The battery hatch on our washing robot is a flat aluminium sheet, 352 x 252 x 1.5 mm, held by one hinge on the left and one latch on the right. The gasket round the opening pushes back with about 62 N in all. Please stiffen the hatch from below so that it seals all round.

Measure from the hatch's left edge, its fore-and-aft centreline and its underside. The opening runs from 36 to 327 mm and 106 mm either side of the centreline. The latch's trough starts at 301 mm. The battery's top is 23 mm below.

Your part also carries a folding prop, a bar 10 mm wide and 3 mm thick. It pivots on an M4 screw 59 mm from the left edge and 10.5 mm down, along the rear side. It folds to the right, where its end lies 237 mm from the pivot, and swings down through 135 degrees, out past the left side. The outside of the hatch must stay smooth. 200 a year.

Stiffness comes from depth, so I use a shallow frame with four folded flanges instead of a thicker hatch. One 1.5 x 16 mm flange has a second moment of 1.5 x 16³ / 12 = 512 mm4. The whole 252 mm width of the flat sheet has only 71 mm4.

It is laser cut from 1.5 mm 5052 and folded to 248 x 202 mm. That passes through the opening with 5 mm at front and rear, and stops 2 mm short of the latch's trough. The 16 mm flanges stay 7 mm above the battery.

The middle is cut out to save weight, leaving a rim 14 mm wide. That rim is bonded to the hatch, so no screw heads or weld marks show on top.

The rear flange has a 4.5 mm hole for the prop's pivot. A notch in the lower half of the left flange, beside the rear corner, lets the prop swing out.

The part in CadQuery (millimetres):

```python
"""Hatch brace. A flanged frame under the hatch.

Drawn upside down: z = 0 is the face bonded to the hatch and z points down, +x points to the hatch's left and -y to its rear.
The origin is in the middle of the frame, 175 mm from the hatch's left edge.
BRACE_X0, BRACE_X1 and PROP_X count to the right from a line 37 mm left of that edge.
"""

from math import sqrt
import cadquery as cq

SKIN = 1.5
CLEAR = {3: 3.4, 4: 4.5, 5: 5.5, 6: 6.6, 8: 9}  # ISO 273 medium
BRACE_X0, BRACE_X1, BRACE_W, BRACE_H, BRACE_RIM = 88, 336, 202, 16, 14  # keeps the hatch flat on its gasket
PROP_X = 96
PROP_DROP = 10.5


def flange(reach, long, height):
    """A flange that bends up from the sheet and stands up to the height, its outer face at x = reach / 2."""
    bend = 2 * SKIN
    x, r = reach / 2 - bend, bend - SKIN
    return (
        cq.Workplane("XZ")
        .moveTo(x, 0)
        .threePointArc((x + bend / sqrt(2), bend - bend / sqrt(2)), (x + bend, bend))
        .lineTo(x + bend, height)
        .lineTo(x + r, height)
        .lineTo(x + r, bend)
        .threePointArc((x + r / sqrt(2), bend - r / sqrt(2)), (x, SKIN))
        .close()
        .extrude(long / 2 - bend, both=True)
    )


def tray(length, width, height):
    """A tray folded from skin sheet, its walls meeting at the corners."""
    bend = 2 * SKIN
    piece = cq.Workplane("XY").box(length - 2 * bend, width - 2 * bend, SKIN, centered=(True, True, False))
    for turn, reach, long in ((0, length, width), (90, width, length), (180, length, width), (270, width, length)):
        top = (
            cq.Workplane("XY", origin=((reach - SKIN) / 2, 0, bend))
            .box(SKIN, long - 2 * (SKIN + 0.15), height - bend, centered=(True, True, False))
        )
        wall = flange(reach, long, height).union(top)
        piece = piece.union(wall.rotate((0, 0, 0), (0, 0, 1), turn))
    return piece


opening = (
    cq.Workplane("XY")
    .rect(BRACE_X1 - BRACE_X0 - 2 * BRACE_RIM, BRACE_W - 2 * BRACE_RIM)
    .extrude(SKIN)
    .edges("|Z")
    .fillet(10)
)
prop_hole = (
    cq.Workplane("XZ", origin=((BRACE_X0 + BRACE_X1) / 2 - PROP_X, -BRACE_W / 2, PROP_DROP))
    .circle(CLEAR[4] / 2)
    .extrude(-2 * SKIN)
)
# the prop swings through this notch
notch = (
    cq.Workplane("XY", origin=((BRACE_X1 - BRACE_X0 - SKIN) / 2, -BRACE_W / 2, BRACE_H))
    .box(SKIN, 14, BRACE_H)
)

result = tray(BRACE_X1 - BRACE_X0, BRACE_W, BRACE_H).cut(opening).cut(prop_hole).cut(notch)
```
